A robot's left wheel hangs on an arm that swings down 28 degrees, and this cover closes the housing above it, holds the arm's pivot down, ends its swing both ways, anchors its 20 N spring and carries a switch that reports full drop. Taking x outward from the housing's inner face, y forward from the raised axle and z up from the pivot, the lower housing spans x 0 to 44.5 and y -40.5 to 73.3 mm, with screw posts at (12, 78), (49.5, -6) and (12, -45.5); the pivot at y 55.2 has journals of 27.7 mm inside and 5 mm outside, the tyre (x 5.5 to 25.5) reaches z 26, the arm's case (x 26.5 to 39.3) z 13.5 over the axle and 15.3 over the pivot, and its 3.6 mm horn leans 15 degrees forward when raised. The spring, 7 mm across, lies at x 33, z 24, with its rear hook at y -32 and its front one, on the raised horn, at y 56.6; the deck is at z 30, the switch lever closes 9.1 mm from its holes and bottoms at 5.5, and 200,000 covers are needed yearly.

Only the tyre needs the full height, so the roof is at 19.5 mm over most of the housing and rises to 29.5 mm over the wheel. That leaves low ground outboard for spring and switch. It isn't low enough for the spring at full drop, though: the front hook then sinks to z 21.9, and the coil would run about 1 mm into a flat roof. So the roof has a trough under the spring, 1.5 mm deep, from x 30 to 36 and from y 2 to the horn's slot. The wall below it is kept at 2.2 mm, and clears the arm's case by 0.7 mm. Walls are 2.2 mm of ABS, moulded with rounded inside corners.

Half-round saddles in both side walls close over the journals, and three ears take the screws. A rib under the roof meets the arm's case straight above the axle, so wheel load doesn't bend the arm along its length, though the tyre's sideways offset still twists it. The horn passes through a slot, whose rear end stops it at full drop, on the 8.7 mm of edge that the trough leaves. The switch's holes sit 6.3 mm behind the horn's place there: closed, with 0.8 mm left before the lever bottoms.

The spring hooks into an upright eye 2.4 mm thick. Its foot is 6.5 mm long in the direction of pull, so 20 N at 4.5 mm height gives about 5 MPa. The eye's hole runs sideways and needs the mould's one slide. Under the switch's ledge the outer wall is shaped from below, and there the draft of the other walls would be an undercut of 0.15 mm over 17 mm. So that strip leans outward by 0.5 degrees toward the ledge, which makes the wall up to 0.35 mm thicker.

CAD program (build123d, mm):

```python
"""Left wheel cover, drawn in its place in the robot: x runs to the robot's right from its middle, so that outward is minus x and the housing's inner face is at -106; y runs forward, with the raised axle at -8; z runs up from the floor, with the pivot at 44. Sizes are given for the right side and mirrored."""

import math
from build123d import *

DRAFT = 0.5
CORNER = 1.2
SIDES = (1, -1)  # right, left
CLEAR = 3.2
SWITCH_PILOT = 1.5
SWITCH_PITCH = 6.5
SWITCH_PRESSED = 6.3
TYRE_R = 35
AXLE_Y, PIVOT_Z, ARM_X, ARM_SWING = -8, 44, 132.5, 28
WHEEL_STAGES = ((0.5, 10, 44), (0.6, 14, 48), (0.7, 13, 55))  # module, teeth of pinion and wheel
ARM_AXES = [sum(m * (a + b) / 2 for m, a, b in WHEEL_STAGES[:k]) for k in range(4)]  # motor, two gear pins, axle
ARM_TILT = math.degrees(math.asin((PIVOT_Z - TYRE_R) / ARM_AXES[3]))
PIVOT_Y = AXLE_Y + ARM_AXES[3] * math.cos(math.radians(ARM_TILT))
ARM_RS = (15.3, 22.5)
HORN_LEAN = 15
HORN_HALF = 1.8
SPRING_X = 139
SPRING_Z = 68
SPRING_REAR = AXLE_Y - 32
HOUSING_X, HOUSING_Y, HOUSING_ROOF, HOUSING_WALL, HOUSING_R = (106, 150.5), (AXLE_Y - 40.5, AXLE_Y + 73.3), (63.5, 73.5), 2.2, 3.8
HOUSING_EARS = ((118, HOUSING_Y[1] + 4.7), (155.5, AXLE_Y - 6), (118, HOUSING_Y[0] - 5))
MOTOR_R = 12.2


def polar(r, angle, at=(0, 0)):
    return at[0] + r * math.cos(math.radians(angle)), at[1] + r * math.sin(math.radians(angle))


def heading(a, b):
    return math.degrees(math.atan2(b[1] - a[1], b[0] - a[0]))


HORN_DOWN = math.radians(HORN_LEAN - ARM_SWING)
horn_back = lambda z: PIVOT_Y + (z - PIVOT_Z) * math.tan(HORN_DOWN) - HORN_HALF / math.cos(HORN_DOWN)  # the horn's rear face at full drop
LIFT_SWITCH = (HOUSING_X[1], horn_back(SPRING_Z) - SWITCH_PRESSED)


def disc(r, *places):
    with BuildSketch() as sketch:
        with Locations(*(places or [(0, 0)])):
            Circle(r)
    return sketch.sketch


def rect(x0, x1, y0, y1, r=0):
    with BuildSketch() as sketch:
        with Locations(((x0 + x1) / 2, (y0 + y1) / 2)):
            Rectangle(abs(x1 - x0), abs(y1 - y0))
        if r:
            fillet(sketch.vertices(), r)
    return sketch.sketch


def plate(long, wide, r=0, at=(0, 0)):
    return rect(at[0] - long / 2, at[0] + long / 2, at[1] - wide / 2, at[1] + wide / 2, r)


def poly(*corners, r=0):
    """A closed outline. A corner [x, y] in a list is a point on an arc between its neighbours."""
    spots = [Vector(*corner) for corner in corners]
    edges = []
    for k, (here, after) in enumerate(zip(corners, corners[1:] + corners[:1])):
        if isinstance(here, list):
            edges.append(Edge.make_three_point_arc(spots[k - 1], spots[k], spots[(k + 1) % len(spots)]))
        elif not isinstance(after, list):
            edges.append(Edge.make_line(here, after))
    face = Face(Wire(edges))
    face = face if face.normal_at().Z > 0 else -face
    return Sketch([face.fillet_2d(r, face.vertices()) if r else face])


def belt(*circles):
    """The outline of a belt round circles (centre, radius), which are listed anticlockwise."""
    leave = [heading(a, b) - math.degrees(math.acos((ra - rb) / math.dist(a, b))) for (a, ra), (b, rb) in zip(circles, circles[1:] + circles[:1])]
    corners = []
    for (at, r), start, end in zip(circles, leave[-1:] + leave[:-1], leave):
        corners += [polar(r, start, at), list(polar(r, start + (end - start) % 360 / 2, at)), polar(r, end, at)]
    return poly(*corners)


def drafted(sketch, z0, z1, draft=DRAFT, on=Plane.XY):
    """The sketch as it is at z0, carried to z1 and narrowing by the draft on its way."""
    solids = []
    for face in sketch.faces():
        solid = Solid.extrude(face.moved(Pos(0, 0, z0)), (0, 0, z1 - z0))
        if draft and abs(z1 - z0) > 3:
            solid = solid.draft([wall for wall in solid.faces() if abs(wall.normal_at().Z) < 0.01], Plane((0, 0, z0), z_dir=(0, 0, z1 - z0)), draft)
        solids.append(on.location * solid if isinstance(on, Plane) else on * solid)
    return solids[0] if len(solids) == 1 else Compound(solids)


def each(sketches, *sizes):
    return [solid for sketch in (sketches if isinstance(sketches, list) else [sketches]) for solid in drafted(sketch, *sizes).solids()]


def pad(sketches, z0, z1, draft=DRAFT, on=Plane.XY):
    add(each(sketches, z0, z1, draft, on))


def pocket(sketches, z0, z1, draft=DRAFT, on=Plane.XY):
    """Cuts from the mouth at z0 to the bottom at z1."""
    add(each(sketches, z0, z1, draft, on), mode=Mode.SUBTRACT)


def rounded(solid, mouth, r):
    """The solid with all its edges rounded, but for those at the height of its mouth."""
    return solid.solid().fillet(r, [edge for edge in solid.edges() if abs(edge.center().Z - mouth) > 0.01])


def cup(sketch, z0, z1, r=CORNER, draft=DRAFT):
    """The outside or the room of a cup, from its mouth at z0 to its rounded bottom at z1."""
    return rounded(drafted(sketch, z0, z1, draft), z0, r)


def root(sketch, z0, z1, floor, r=CORNER):
    """A wall as drafted from z0 up to z1, from the height of a floor on, with the fillet in which it meets that floor."""
    slab = drafted(plate(500, 500), floor, z0 - 1, 0)
    wall = slab + drafted(sketch, z0, z1)
    feet = [edge for wire in wall.faces().filter_by(Plane.XY).sort_by(Axis.Z)[1].inner_wires() for edge in wire.edges()]
    return wall.fillet(r, feet) - slab


def housing_outline(inset=0):
    return rect(HOUSING_X[0] + inset, HOUSING_X[1] - inset, HOUSING_Y[0] + inset, HOUSING_Y[1] - inset, HOUSING_R - inset)


def switch_pins(x, y, turn=0):
    """The two holes of a switch that is turned outward by so much, the outer one first."""
    return [polar(math.copysign(SWITCH_PITCH / 2, x) * side, -math.copysign(turn, x), (x, y)) for side in SIDES]


def switch_seat(at, face, under, turn=0):
    """A pin for the switch's inner hole, and a boss for the screw in its outer one."""
    outer, inner = switch_pins(*at, turn)
    pad(disc(0.95, inner), face, face + 3)
    pad(disc(2.2, outer), under, face - 5)
    pocket(disc(SWITCH_PILOT / 2, outer), face, face - 5, 0)


side = -1

flip = lambda sketch: sketch if side > 0 else sketch.mirror(Plane.YZ)
low, high = HOUSING_ROOF
arch = lambda inset: rect(HOUSING_X[0] + inset, ARM_X + 2.2 - inset, HOUSING_Y[0] + inset, AXLE_Y + 40 - inset, HOUSING_R - inset)
trough = lambda wall, front: rect(SPRING_X - 3 - wall, SPRING_X + 3 + wall, AXLE_Y + 2 - wall, front)  # under the spring, which sinks at full drop
TROUGH_DEEP = 1.5
lean = (low - HOUSING_WALL - PIVOT_Z) * math.tan(math.radians(DRAFT))
with BuildPart() as cover:
    pad(flip(housing_outline()), PIVOT_Z, low)
    add(cup(flip(arch(0)), PIVOT_Z, high, CORNER + HOUSING_WALL))
    add(root(flip(arch(0)), PIVOT_Z, high, low) & drafted(flip(housing_outline(0.1)), PIVOT_Z, high))
    pad([flip(belt((ear, 4.2), (polar(4.5, turn, ear), 4.3))) for ear, turn in zip(HOUSING_EARS, (-90, 180, 90))], PIVOT_Z, PIVOT_Z + 2.5)
    pad(flip(plate(14.6, 8, at=(LIFT_SWITCH[0], LIFT_SWITCH[1] + 1.5))), low - HOUSING_WALL, low)
    strip = poly((HOUSING_X[1] - 1, PIVOT_Z), (HOUSING_X[1] + 0.05, PIVOT_Z), (HOUSING_X[1] + 0.05 + lean, low - HOUSING_WALL), (HOUSING_X[1] - 1, low - HOUSING_WALL))
    pad(flip(strip), -LIFT_SWITCH[1] - 5.5, 2.5 - LIFT_SWITCH[1], 0, Plane.XZ)  # under this ledge the wall is moulded from below, and leans outward
    add(cup(flip(housing_outline(HOUSING_WALL)), PIVOT_Z, low - HOUSING_WALL), mode=Mode.SUBTRACT)
    add(cup(flip(arch(HOUSING_WALL)), PIVOT_Z, high - HOUSING_WALL), mode=Mode.SUBTRACT)
    pad(flip(plate(9, 2, at=(SPRING_X + 2, AXLE_Y))), low - HOUSING_WALL, TYRE_R + ARM_RS[1] + 0.05)  # upper stop
    pocket(flip(rect(ARM_X - 0.4, ARM_X + 15.2, horn_back(low), PIVOT_Y + 9.6)), low, low - HOUSING_WALL - CORNER / 2)
    pad(flip(trough(HOUSING_WALL, horn_back(low))), low - HOUSING_WALL, low - HOUSING_WALL - TROUGH_DEEP)  # keeps the wall whole under the trough
    add(cup(flip(trough(0, horn_back(low) + 3)), low, low - TROUGH_DEEP), mode=Mode.SUBTRACT)  # runs out into the horn's slot
    pocket(disc(MOTOR_R + 1.8, (PIVOT_Y, PIVOT_Z)), side * (HOUSING_X[0] - 1), side * (HOUSING_X[0] + 3), 0, Plane.YZ)
    pocket(disc(2.6, (PIVOT_Y, PIVOT_Z)), side * (HOUSING_X[1] - 3), side * (HOUSING_X[1] + 1), 0, Plane.YZ)
    pocket(flip(disc(CLEAR / 2, *HOUSING_EARS)), PIVOT_Z + 2.5, PIVOT_Z)
    switch_seat((side * LIFT_SWITCH[0], LIFT_SWITCH[1]), low, low - HOUSING_WALL)
    eye = poly((SPRING_REAR - 7.5, low), (SPRING_REAR - 1, low), (SPRING_REAR - 1, SPRING_Z - 2), (SPRING_REAR + 2.2, SPRING_Z - 2), (SPRING_REAR + 2.2, SPRING_Z + 2), (SPRING_REAR - 4, SPRING_Z + 2))
    pad(eye - disc(0.8, (SPRING_REAR, SPRING_Z)), side * SPRING_X - 1.2, side * SPRING_X + 1.2, 0, Plane.YZ)

result = cover.part
```
